Between the two 40 mm bore bearings of a direct drive, this part carries the motor's magnet ring and sets how far apart the inner rings stand. The outer rings are held 28 mm apart, and the preload has to be adjustable when the drive is built. From the front bearing's inner side, the magnet ring (56 mm bore, 20 mm long) sits from 4 to 24 mm. Fixed walls with 48 mm bores reach 1.5 mm in from each bearing. Peak torque to the 40 mm shaft is 9.4 N m. Output is 36 a year.

Preload depends on length, so one sleeve does both jobs: it carries the magnets and spaces the inner rings. It starts 28 mm long and is faced at assembly until the preload is right. Steel keeps its length under the clamping force; S235 is turned and zinc-plated.

At each end a land 44 mm across and 2 mm long meets the inner ring. It passes through the fixed 48 mm bores with 2 mm to spare, and keeps the wider body 0.5 mm off the fixed walls.

The body is 55.94 mm across, a bonding fit for the magnet ring, with a 60 mm shoulder that sets the ring's place. The bore is 40.04 mm and is glued to the shaft. At 9.4 N m that joint sees 470 N over about 3,500 mm², only 0.13 MPa, so no key is needed.

The part in OpenSCAD (millimetres):

```openscad
// Rotor hub. It spaces the bearings' inner rings, and is faced at assembly to set their preload.
// The front bearing's inner side lies at z = -9, and the hub runs from there toward -z.

$fn = 96;

// A body of revolution about z from [radius, z] corners.
module turned(profile) {
    rotate_extrude() polygon(profile);
}

turned([
    [20.02, -9], [22, -9], [22, -11], [30, -11], [30, -13], [27.97, -13],
    [27.97, -34.5], [27.5, -35], [22, -35], [22, -37], [20.5, -37], [20.02, -36.5]
]);
```
